Where the 38 mm rod leaves the barrel of a motion platform's leg, it must be guided, wiped clean and stopped at full stroke. The barrel is 66 mm square, with a 50 mm bore and four M8 threads on a 46.5 mm square in its end face. The guide is a pressed-in bush, 42 mm outside and 30 mm long. The wiper is 46 mm outside and 5 mm wide, with a lip 1.5 mm higher, and sits in a closed groove with a 43 mm mouth. At full stroke a piston strikes a polyurethane ring, 48 mm outside and 41 mm inside, which is glued to this part inside the barrel; up to 10.2 kN then pulls outward. With the rod right in, a 45 mm nut on it comes within 36 mm of the barrel's end face. The air is dusty. 180 are wanted a year.

Bush, wiper and two lands of 2 mm need 39 mm in line, yet only 36 mm lies between the barrel's face and the nut. So part of the bush goes inside. A spigot of 49.9 mm reaches 11 mm into the barrel, centres the cap and carries the bumper on its end. Outside, the cap is 28 mm high and clears the nut by 8 mm.

The bush's seat is bored 30 mm deep from the inner end. A 2 mm land with a 39 mm bore parts it from the wiper's groove, which lies mostly in a round boss of 51 mm.

Four M8 screws share the pull at the bumper, 10.2 / 4 = 2.6 kN each. The body is 75 mm square and 22 mm thick, which leaves 7 mm of metal outside their counterbores. It is milled and bored from 6061-T6 and painted; the bush takes the wear.

CAD program (CadQuery, mm):

```python
"""Front cap."""

import cadquery as cq

LEAD_IN = 0.5
TIE_SQUARE = 46.5
BORE = 50
FRONT, FRONT_T, FRONT_BOSS, FRONT_BOSS_H, FRONT_SPIGOT = 75, 22, 51, 6, 11
BUSH_OD, BUSH_L, FRONT_BORE = 42, 30, 39
WIPER_OD, WIPER_T, WIPER_MOUTH, WIPER_LAND = 46, 5, 43, 2  # the closed groove of a DH wiper
WIPER_Z = FRONT_T + FRONT_BOSS_H - WIPER_LAND - WIPER_T  # in the front cap
METRIC = {4: (0.7, 3.3, 4.5, 8, 4.5), 5: (0.8, 4.2, 5.5, 10, 5.5), 6: (1, 5, 6.6, 11, 6.5), 8: (1.25, 6.8, 9, 14, 8.5), 10: (1.5, 8.5, 11, 18, 10.5), 16: (2, 14, 17.5, 26, 16.5)}

COVER_SPIGOT_D = BORE - 0.1

clear, bore, deep = METRIC[8][2:]
wiper_groove = cq.Workplane("XY", origin=(0, 0, WIPER_Z)).circle(WIPER_OD / 2).extrude(WIPER_T)

cap = (
    cq.Workplane("XY")
    .box(FRONT, FRONT, FRONT_T, centered=(True, True, False))
    .faces(">Z").workplane().circle(FRONT_BOSS / 2).extrude(FRONT_BOSS_H)
    .faces("<Z").workplane().circle(COVER_SPIGOT_D / 2).extrude(FRONT_SPIGOT)
    .faces(">Z").workplane().cboreHole(FRONT_BORE, WIPER_MOUTH, WIPER_LAND)
    .faces("<Z").workplane().hole(BUSH_OD, BUSH_L)
    .faces("<Z or >Z").edges().chamfer(LEAD_IN)
    .cut(wiper_groove)
    .copyWorkplane(cq.Workplane("XY", origin=(0, 0, FRONT_T)))
    .rarray(TIE_SQUARE, TIE_SQUARE, 2, 2)
    .cboreHole(clear, bore, deep)
)

result = cap
```
